Between the copper and the iron of every stator slot in a 220 V motor there must be insulation that survives needle winding and about 120 °C. The slot is 50 mm long and lies between two 11 mm wide teeth set 30° apart; its floor is two flats, each square to its tooth and 53 mm from the motor's axis, which meet in the slot's middle at 54.9 mm; the backs of the tooth tips are flats square to the teeth too, at 39 mm; its corners have 0.3 mm radii, and a 4 mm wide mouth opens into a 74 mm bore. A needle 3 mm wide passes through that mouth, 3 mm of creepage to the iron is wanted at the ends, and with twelve slots in a motor 72,000 are needed a year.

One sheet of fleece-faced polyester film, cut on a steel-rule die and folded hot, covers both flanks, the floor and the backs of the tooth tips without a seam. The only gap is the mouth, where the needle enters.

Film of 0.25 mm is what the mouth allows: two thicknesses leave 3.5 mm, a quarter of a millimetre on each side of the needle. The ends turn into the mouth as lips 2.5 mm long, which shield the wire from the punched edges and stop about 0.4 mm short of the bore, clear of the rotor.

The liner is 56 mm long, so 3 mm stands out at each end for the creepage. Its outer folds have a 0.55 mm radius, larger than the slot's corners, so it never bears on its folds alone.

The part in OpenSCAD (millimetres):

```openscad
// Slot liner. One folded sheet covers both flanks, the yoke and the backs of the tips; z = 0 is its middle.

$fn = 96;

SHEET = 0.5;
SHEETS = 100;
CORE_L = SHEET * SHEETS;
TEETH = 12;
TOOTH_W = 11;
TIP_R = 39;
YOKE_R = 53;
SLOT_MOUTH = 4;
PUNCH_R = 0.3;
LINER_T = 0.25;
LINER_LIP = 2.5;
CUFF = 3;

half = 180 / TEETH;
mouth = (TIP_R - SLOT_MOUTH / 2 * sin(half)) / cos(half);

function turned(point, degrees) = [
    point.x * cos(degrees) - point.y * sin(degrees),
    point.x * sin(degrees) + point.y * cos(degrees)
];

// The slot along x, open to the bore.
module slot(hollow_r = PUNCH_R) {
    side = [
        [mouth - LINER_LIP - 2, -SLOT_MOUTH / 2],
        [mouth, -SLOT_MOUTH / 2],
        turned([TIP_R, TOOTH_W / 2], -half),
        turned([YOKE_R, TOOTH_W / 2], -half)
    ];
    corners = concat(
        side,
        [[YOKE_R / cos(half), 0]],
        [for (i = [len(side) - 1 : -1 : 0]) [side[i].x, -side[i].y]]
    );

    // PUNCH_R rounds the tips at the mouth, hollow_r the hollow corners of the iron
    offset(r = -PUNCH_R) offset(delta = PUNCH_R)
        offset(r = hollow_r) offset(delta = -hollow_r)
            polygon(corners);
}

module liner_profile() {
    difference() {
        slot(PUNCH_R + LINER_T);
        offset(delta = -LINER_T) slot(PUNCH_R + LINER_T);
        // The lips end LINER_LIP inside the mouth
        translate([mouth - LINER_LIP - SLOT_MOUTH, -SLOT_MOUTH])
            square([SLOT_MOUTH, 2 * SLOT_MOUTH]);
    }
}

// The liner lies in the slot that follows the tooth along x.
rotate([0, 0, half])
    linear_extrude(height = CORE_L + 2 * CUFF, center = true)
        liner_profile();
```
